At the end of a robot's arm, this bracket joins the wrist servo to the hand that presses lift buttons. Datum: the wrist's axis, x along it, y toward the hand, z up.

The servo's case spans x −18.5 to 15.5, z ±14.25, and back to y = 35.25, where its two cable sockets face the hand. It has M2.5 threads, 3.5 mm deep, in its top and bottom at x −7.5 and 4.5, y 4 and 28. The hand's flat back is at y = 73, with 3.4 mm holes at x −13.5 and 10.5, z ±12. A camera plug comes through it at x = 0, z = 5, in an opening 10 × 14 mm.

The arm's fork leaves x ±20.5. The servo can stall at 4.1 N m. Make 200 a year, light, for daily wiping.

The servo has to be gripped from two sides, cables must pass through the middle, and only 200 a year are needed. That suits sintered PA12: pockets and cross holes cost nothing extra.

The bracket is a box open toward the wrist. Two walls lie on the servo's top and bottom, each with four screw holes. They are 3 mm thick; the top one is thicker from y = 23 on, with its screw heads sunk to leave the same 3 mm. M2.5 × 6 screws then reach 3 mm into the threads without bottoming. At stall the walls push and pull with 4.1 / 0.0318 = 129 N, and beside two screw holes 28 × 3 mm remains: 1.5 MPa.

The walls stand 28.8 mm apart, with 0.3 mm of play under the servo. Sintering holds only about ±0.3 mm, so at exactly 28.5 mm, the servo's own height, roughly half of the brackets would be too tight to go over the servo. Shims fill the play that is left, 0.6 mm at most, before the bottom screws are tightened; these still reach 2.4 mm into the threads.

Behind the servo the box stays hollow to y = 63, for plugs and bends of the leads, and one side is open so that they can be laid in. The last 10 mm is solid. It takes four 2.3 mm pilot holes, 8.5 mm deep, for the hand's tapping screws, and a 12 × 15 mm window for the camera's plug.

The model, in build123d:

```python
"""Wrist bracket."""

from build123d import *

ARM_HALF, ARM_T = 23, 2.5
CHEEK = ARM_HALF - ARM_T  # inner face of the forearm's fork
HAND_Y = 73
WRIST_SCREWS = [(x, z) for x in (-13.5, 10.5) for z in (-12, 12)]
EYE_Z = 5
XM430 = dict(width=28.5, nose=11.25, tail=35.25, depth=34, horn=20.5, horn_h=2, circle=16, thread=2, side_ys=(-4, -28), side_pitch=12,
             face=[(x, y) for x in (-11, 11) for y in (8, -32)])
SERVO_FRONT = XM430["horn_h"] - CHEEK  # x of the wrist servo's faces
SERVO_BACK = SERVO_FRONT + XM430["depth"]
SERVO_PLAY = 0.3  # under the servo, for the spread of sintering; shims fill what is left
CLEAR = {2: 2.4, 2.5: 2.9, 3: 3.4, 4: 4.5, 5: 5.5, 6: 6.6}  # ISO 273, medium
CUT = Mode.SUBTRACT


def block(xs, ys, zs, mode=Mode.ADD):
    """A box between the given limits."""
    with Locations((min(xs), min(ys), min(zs))):
        Box(*(abs(b - a) for a, b in (xs, ys, zs)), align=Align.MIN, mode=mode)


def boss(d, z0, z1, spots=((0, 0),), mode=Mode.ADD):
    """Cylinders along the z of each spot."""
    with Locations(*spots), Locations((0, 0, (z0 + z1) / 2)):
        Cylinder(d / 2, abs(z1 - z0), mode=mode)


def holes(d, spots=((0, 0),), depth=None):
    with Locations(*spots):
        Hole(d / 2, depth)


def facing(at, way, across=None):
    """The place at a point whose z points that way."""
    return Location(Plane(at, x_dir=across, z_dir=way))


DOWN = (0, 0, -1)
LEFT = (-1, 0, 0)
REAR = (0, 1, 0)
WRIST_SERVO = facing((SERVO_FRONT, 0, 0), LEFT, DOWN)


def side_screws(servo, side):
    """The four tapped holes in a servo's side, z outward."""
    return [facing((side * servo["width"] / 2, y, (way * servo["side_pitch"] - servo["depth"]) / 2), (side, 0, 0)) for y in servo["side_ys"] for way in (-1, 1)]


SERVO_TOP_SCREWS = [WRIST_SERVO * spot for spot in side_screws(XM430, -1)]
SERVO_BOTTOM_SCREWS = [WRIST_SERVO * spot for spot in side_screws(XM430, 1)]

xs, half = (SERVO_FRONT, SERVO_BACK), XM430["width"] / 2
with BuildPart() as bracket:
    block(xs, (0, HAND_Y), (-half - SERVO_PLAY - 3, half + 3))
    block(xs, (23, HAND_Y), (half, 22))
    block((-CHEEK + 0.5, CHEEK - 0.5), (20, HAND_Y - 1), (22, 24))
    block(xs, (0, XM430["tail"] + 0.5), (-half - SERVO_PLAY, half), CUT)
    block((xs[0] + 2.5, xs[1]), (0, HAND_Y - 10), (-half + 2, half - 2), CUT)  # room for the cables
    block((-6, 6), (0, HAND_Y), (EYE_Z - 8, EYE_Z + 7), CUT)
    holes(CLEAR[2.5], SERVO_TOP_SCREWS + SERVO_BOTTOM_SCREWS, 4)
    boss(5.2, 3, 12, SERVO_TOP_SCREWS, CUT)
    holes(2.3, [facing((x, HAND_Y, z), REAR) for x, z in WRIST_SCREWS], 8.5)

result = bracket.part
```
